A classroom robot needs 40,000 tyres a year for hard indoor floors, each carrying 4 N and passing 2.4 N of drive when the wheel stalls. The rim has two seats 52 mm across, 2.3 mm wide outboard and 1.8 mm wide inboard, on either side of a raised band 53.6 mm across and 19.8 mm wide, and the finished wheel must measure 65 mm so that the robot keeps its speed. The tyre should yield by about 1 mm under load, because the robot's casters hang that far above the floor; it has to go on by hand without glue, and the deck's edge lies 15.5 mm inboard of the tread's middle, and the motor bracket's outer face 14.2 mm.

Yielding 1 mm under only 4 N is too much to ask of solid rubber, so the tyre is hollow. It is moulded in natural rubber, which grips hard floors and stretches over the rim.

The casing is 1.8 mm thick, and its hollow is 20 mm wide, which leaves 2.3 mm of air above the rim's band. How far it really sinks has to be tested.

At each side a bead 2.5 mm wide grips its seat, and overhangs the rim by 0.3 mm outboard and 0.8 mm inboard. The bore is 50.4 mm, so the beads stretch by 1.6 / 50.4 = 3% and hold without glue. The band between them stops them from creeping inward. A 0.6 mm chamfer helps them over the rim.

The tread has 25 pitches, each with two chevron lugs and two shoulder blocks, 1.1 mm high, up to a diameter of 64 mm. That is the size as moulded: the stretched beads push the shoulders out by about 0.8 x 25.2 / 30.9 = 0.65 mm, so a tread moulded at 65 mm would measure up to about 66 mm on its rim, 1 mm too much. The tread is crowned, and its shoulder blocks lie up to 0.2 mm lower than its middle, so from 64 mm they come to about 64 - 2 x 0.2 + 2 x 0.65 = 64.9 mm, and the fitted wheel measures up to about 65 mm. The middle is pushed out less than the shoulders, and a mould is easily cut larger but not smaller, so measure a first tyre on its rim, and open the mould out by whatever is missing before the series, with a larger core to match. The tyre is 25 mm wide, which leaves 3 mm beside the deck and 1.7 mm beside the motor bracket.

CAD program (CadQuery, mm):

```python
"""Tyre."""

import cadquery as cq

LEAD_IN = 0.3
WHEEL_D = 64  # as moulded; the stretched beads push it out to about 65 on the rim
WHEEL_W = 25
PITCHES, LUG_H, LUG_TAPER = 25, 1.1, 10
CROWN_DROP, SHOULDER_R, BLOCK_INSET = 0.3, 3, 0.4
CHEVRON_L, CHEVRON_SKEW, CHEVRON_SPAN = 4.9, 2.9, (0.5, 6)
BLOCK_L, BLOCK_FROM, BLOCK_R = 5.2, 7.4, 0.8
SEAM_W, SEAM_H = 0.4, 0.2  # the ridge round the middle of the tread
TYRE_WALL, TYRE_STRETCH = 1.8, 0.8
RIM_D = 52
BAND_W = 19.8


def tyre_section(radius, half_width, shoulder, bore):
    section = (
        cq.Sketch()
        .arc((radius - CROWN_DROP, -half_width), (radius, 0), (radius - CROWN_DROP, half_width))
        .segment((bore, half_width))
        .segment((bore, -half_width))
        .close()
        .assemble()
        .vertices(">X")
        .fillet(shoulder)
    )
    return section


def revolved(section):
    return cq.Workplane("XZ").placeSketch(section).revolve(360, (0, 0, 0), (0, 1, 0))


def tread_pitch():
    """Two chevron lugs and two shoulder blocks, standing along +X."""
    inner, outer = CHEVRON_SPAN
    chevron = (
        cq.Workplane("YZ", origin=(WHEEL_D / 2 - LUG_H - TYRE_WALL / 2, 0, 0))
        .polyline([
            ((CHEVRON_L - CHEVRON_SKEW) / 2, inner),
            ((CHEVRON_L + CHEVRON_SKEW) / 2, outer),
            ((CHEVRON_SKEW - CHEVRON_L) / 2, outer),
            (-(CHEVRON_SKEW + CHEVRON_L) / 2, inner),
        ])
        .close()
        .extrude(2 * LUG_H, taper=LUG_TAPER)
    )
    block = (
        cq.Workplane("YZ", origin=(WHEEL_D / 2 - LUG_H - SHOULDER_R, 0, 0))
        .center(0, BLOCK_FROM + WHEEL_W / 4)
        .rect(BLOCK_L, WHEEL_W / 2)
        .extrude(2 * LUG_H + SHOULDER_R)
        .edges("|X")
        .fillet(BLOCK_R)
    )
    envelope = revolved(tyre_section(WHEEL_D / 2, WHEEL_W / 2 - BLOCK_INSET, SHOULDER_R - LUG_H, RIM_D / 2))
    return chevron.union(block).intersect(envelope).mirror("XY", union=True)


def tyre_room():
    """The hollow of the tyre, and its bore."""
    hollow = revolved(tyre_section(WHEEL_D / 2 - LUG_H - TYRE_WALL, BAND_W / 2 + 0.1, SHOULDER_R / 2, 0))
    bore = cq.Workplane("XY").cylinder(WHEEL_W, RIM_D / 2 - TYRE_STRETCH)
    return hollow.union(bore)


pitch = tread_pitch().val()
tread = cq.Workplane("XY").newObject(
    [pitch.rotate(cq.Vector(0, 0, 0), cq.Vector(0, 0, 1), i * 360 / PITCHES) for i in range(PITCHES)]
)

tyre = (
    revolved(tyre_section(WHEEL_D / 2 - LUG_H, WHEEL_W / 2, SHOULDER_R, RIM_D / 2 - TYRE_STRETCH))
    .faces("|Z")
    .edges(cq.selectors.RadiusNthSelector(0))
    .chamfer(2 * LEAD_IN)
    .union(cq.Workplane("XY").cylinder(SEAM_W, WHEEL_D / 2 - LUG_H + SEAM_H))
    .union(tread)
    .cut(tyre_room())
)

result = tyre
```
